This dome closes the hub of a folding pusher propeller that turns at 9,000 rpm. Heights are from the backplate's rim face, along the shaft. The backplate centres the dome on a spigot 51.5 mm across and 1 mm high. A yoke 14 mm wide crosses the hub from 3.5 to 12.5 mm and reaches 30.5 mm from the axis. Blade pivots lie at 26 mm radius and 8 mm height; their screws reach 10 mm to one side of the yoke's middle and 13 mm to the other. The shaft's collet ends at 27 mm with an M3 thread. Blade roots are 8 mm wide, and when folded their inner faces lie 23 mm from the axis, where the dome must stop them. The yearly quantity is 300.

A thin dome with notches and an inner post is awkward to mould with a simple tool, and 300 a year don't justify a complex one. It is sintered in PA12.

The dome is half an ellipsoid, 55 mm across and 33.5 mm long, with a 1.5 mm wall. That leaves 0.25 mm round the spigot, which centres it. A post inside reaches the collet's end, so the M3 screw clamps solid nylon and doesn't pull the shell in. The screw's head is sunk in the tip.

Two notches straddle the yoke and its pivot screws, with 0.5 mm beyond the screws' ends. If the dome slips a few degrees, their edges meet the pivot screws' heads or nuts, so air drag can't go on turning it against its one screw.

A narrower slot, 9 mm wide, continues from each notch for the blade's root. It ends at 18.4 mm height, where the dome is 23 mm from the axis, so a folded blade comes to rest on the shell there.

The model, in OpenSCAD:

```openscad
/* Spinner, tip up; the backplate's rim face is at z = 14.5. Its post is clamped on the collet's end; if it slips, the notches' edges meet the pivot screws' heads or nuts. */

$fn = 192;
eps = 0.01;

RING_TO = 14.5;
YOKE_AT = 18;
YOKE_W = 14;
YOKE_H = 9;
PIVOT_R = 26;
SHOULDER = 8;
COLLET_TO = 41.5;
SPINNER_D = 55;
SPINNER_TO = 48;
SPINNER_WALL = 1.5;
SPINNER_SEAT = 45;
SHANK_T = 6;
SPINNER_L = SPINNER_TO - RING_TO;
FOLD_STOP = RING_TO + SPINNER_L * sqrt(1 - pow((PIVOT_R - SHANK_T / 2) / (SPINNER_D / 2), 2));  // where a folded blade lies on the dome

module ellipse(rx, ry) {
    scale([rx, ry]) circle(r = 1);
}

module profile() {
    difference() {
        union() {
            translate([0, RING_TO])
                intersection() {
                    difference() {
                        ellipse(SPINNER_D / 2, SPINNER_L);
                        ellipse(SPINNER_D / 2 - SPINNER_WALL, SPINNER_L - SPINNER_WALL);
                    }
                    square(SPINNER_D);
                }
            translate([0, COLLET_TO])
                square([5.4, SPINNER_TO - COLLET_TO - 1.3]);
        }
        translate([-eps, 0])
            square([1.75 + eps, 60]);
        translate([-eps, SPINNER_SEAT])
            square([3.8 + eps, 20]);
    }
}

// a notch from the rim up to z = top, open below
module notch(width, top) {
    translate([-7, -width / 2, RING_TO - eps])
        cube([14, width, top - RING_TO + eps]);
}

difference() {
    rotate_extrude() profile();
    for (a = [0, 180])
        rotate([0, 0, a]) translate([PIVOT_R, 0, 0]) {
            translate([0, 1.5, 0])
                notch(YOKE_W + 10, YOKE_AT + YOKE_H + 0.3);  // yoke, bolt head and nut
            notch(SHOULDER + 1, FOLD_STOP);
        }
}
```
